This housing holds a robot elbow's worm gearbox and joins it to the upper arm's tube. Datum: the output axis and the gear's mid-plane.

- Output: 15 mm shaft, wheel 48 mm across. A bush 23 × 7 starts 10.5 mm below mid-plane, with a 15 × 21 × 3 seal outside it.
- Lid: 58 mm across, 49 mm register, seated 16 mm above mid-plane; four M2.5 screws on a 53.5 mm circle at -25, 55, 125 and 205 degrees.
- Worm: axis 32 mm under the output's; bearings 28 mm outside; M30 × 1 plug 31 mm ahead; motor flange 61 mm behind, four M3 screws in a 31 mm square.
- Angle probe: 4 mm, parallel to the worm, 16.5 above it and 9.3 below mid-plane.
- Tube: 45 mm square, wall 2.5, centred on the worm, ending 29 mm behind the output. Four M4 screws through its top, 35 and 49 behind, 29 apart.
- The forearm's plates swing 42 mm apart.
- 77 N m; rain; 100 a year.

All the bores must stay true to each other under 77 N m, so gearbox and tube joint are one piece. I mill it from solid 7075; a casting tool wouldn't pay for 100.

The body is 41 mm wide, which leaves 0.5 mm to each swinging plate. A 58 mm barrel gives the 49 mm gear chamber a 4.5 mm wall. One 28 mm bore runs right through for both worm bearings, so they line up in a single setting.

Behind the barrel a 45 mm square collar meets the tube's end flush. Beyond it a 39.8 mm square spigot slides 32 mm into the tube. There 77 N m becomes a couple of about 77 / 0.021 = 3.7 kN, or some 13 MPa at the spigot's ends, so the fit carries the moment and the four screws mainly keep it in. The round bore leaves 5.9 mm to the spigot's faces, the probe's hole only 1.3, and the motor flange bolts to its end, inside the tube. The seal's bore has a lead-in, since the seal goes in from outside.

The model, in CadQuery:

```python
"""Elbow housing. A small gearbox with a collar and a spigot for the arm's tube."""

import math
import cadquery as cq

RIGHT = (1, 0, 0)
DOWN = (0, 0, -1)
SIDES = (1, -1)
PITCH = {2.5: 0.45, 3: 0.5, 4: 0.7}  # ISO 261 coarse
LEAD = 0.4
FIT = 0.01  # bearing seats: k5 shafts, M7 bores
PLUG_T = 6
MAGNET_D = 32  # ring magnet on the wheel's hub
PROBE_D = 4  # Hall probe that reads it
COLLAR = (26, 29)  # a small gearbox's collar, behind its output axis

centres, room, width = 32, 21, 41
chamber, barrel = 49, 58
front, rear = 31, 61
bearing_d, bearing_t = 23, 7
seal_d, thrust_d, plug = 21, 28, 30
lid, lid_screw = 2.5, 2.5
screw, flange_tap = 3, 7
rim_ends = (-9.5, -7)
tube, square, corner = 45, 39.8, 15.5
probe, probe_z = 16.5, -9.3


def polar(r, angle, about=(0, 0)):
    return about[0] + r * math.cos(math.radians(angle)), about[1] + r * math.sin(math.radians(angle))


def tangent_angle(a, b):
    """Where a belt leaves circle a (x, y, r) for circle b, going anticlockwise."""
    return math.degrees(math.atan2(b[1] - a[1], b[0] - a[0]) - math.acos((a[2] - b[2]) / math.dist(a[:2], b[:2])))


def tap(points, way, d, depth):
    """Blind tapped holes: the tap drill goes two pitches further."""
    core = d - PITCH[d]
    end = depth + 2 * PITCH[d]
    hole = (
        cq.Workplane("XZ")
        .polyline([(0, 0), (d / 2, 0), (d / 2, depth), (core / 2, depth), (core / 2, end), (0, end + 0.3 * core)])
        .close()
        .revolve(360, (0, 0, 0), (0, 1, 0))
        .val()
    )
    return cq.Workplane("XY").newObject([hole.moved(cq.Location(cq.Plane(p, normal=way))) for p in points])


inner, outer = square / 2, tube / 2
lid_seat = width / 2 - 2 - lid

# Gearbox, collar and spigot
r = 4
right, low, high = front - r, -centres - 14, -10
angle = tangent_angle((right, high, r), (0, 0, barrel / 2))
housing = (
    cq.Workplane("XY", origin=(0, 0, -width / 2))
    .moveTo(-COLLAR[1], 0)
    .lineTo(-COLLAR[1], low - r)
    .lineTo(right, low - r)
    .threePointArc(polar(r, -45, (right, low)), (front, low))
    .lineTo(front, high)
    .threePointArc(polar(r, angle / 2, (right, high)), polar(r, angle, (right, high)))
    .lineTo(*polar(barrel / 2, angle))
    .threePointArc((0, barrel / 2), (-barrel / 2, 0))
    .close()
    .extrude(width)
)
collar = cq.Workplane("XY", origin=(-COLLAR[1], -centres, 0)).box(
    COLLAR[1] - COLLAR[0], tube, tube, centered=(False, True, True)
)
spigot = (
    cq.Workplane("XY", origin=(-rear, -centres, 0))
    .box(rear - COLLAR[1], square, square, centered=(False, True, True))
    .edges("|X")
    .fillet(2)
)
housing = housing.union(collar).union(spigot)

# Room for the lid
housing = housing.cut(cq.Workplane("XY", origin=(0, 0, lid_seat)).circle((barrel + 1) / 2).extrude(width))
for x, y in zip((-barrel, 0), rim_ends):
    housing = housing.cut(cq.Workplane("XY", origin=(x, y, lid_seat)).box(barrel, barrel, width, centered=False))

# Wheel chamber, bearing seat and lip seal, which goes in from outside
bottom, floor = -width / 2, -room / 2
seat_r = (bearing_d - FIT) / 2
wheel_bore = (
    cq.Workplane("XZ")
    .polyline([
        (0, bottom),
        (seal_d / 2 + LEAD, bottom),
        (seal_d / 2, bottom + LEAD),
        (seal_d / 2, floor - bearing_t),
        (seat_r, floor - bearing_t),
        (seat_r, floor - LEAD),
        (seat_r + LEAD, floor),
        (chamber / 2, floor),
        (chamber / 2, lid_seat - LEAD),
        (chamber / 2 + LEAD, lid_seat),
        (0, lid_seat),
    ])
    .close()
    .revolve(360, (0, 0, 0), (0, 1, 0))
)

# Worm bore, with the plug's seat at the front
worm_bore = (
    cq.Workplane("XY", origin=(0, -centres, 0))
    .polyline([
        (-rear, 0),
        (-rear, thrust_d / 2 + LEAD),
        (-rear + LEAD, thrust_d / 2),
        (front - PLUG_T - 1, thrust_d / 2),
        (front - PLUG_T - 1, plug / 2),
        (front, plug / 2),
        (front, 0),
    ])
    .close()
    .revolve(360, (0, 0, 0), (1, 0, 0))
)
housing = housing.cut(wheel_bore).cut(worm_bore)

# The Hall probe stands half a millimetre off the magnet
probe_tip = -math.sqrt((MAGNET_D / 2 + 0.5) ** 2 - (centres - probe - PROBE_D / 2) ** 2)
housing = housing.cut(
    cq.Workplane("YZ", origin=(-rear, probe - centres, probe_z))
    .circle((PROBE_D + 0.1) / 2)
    .extrude(rear + probe_tip + 0.3)
)

# Screws of the lid, the motor flange and the tube
lid_screws = [(*polar((chamber + barrel) / 4, a), lid_seat) for a in (-25, 55, 125, 205)]
flange_screws = [(-rear, y * corner - centres, z * corner) for y in SIDES for z in SIDES]
tube_screws = [(-x, inner - centres, side * (outer - 8)) for x in (35, 49) for side in SIDES]
housing = (
    housing.cut(tap(lid_screws, DOWN, lid_screw, 6.5))
    .cut(tap(flange_screws, RIGHT, screw, flange_tap))
    .cut(tap(tube_screws, (0, -1, 0), 4, 9.2))
)

result = housing
```
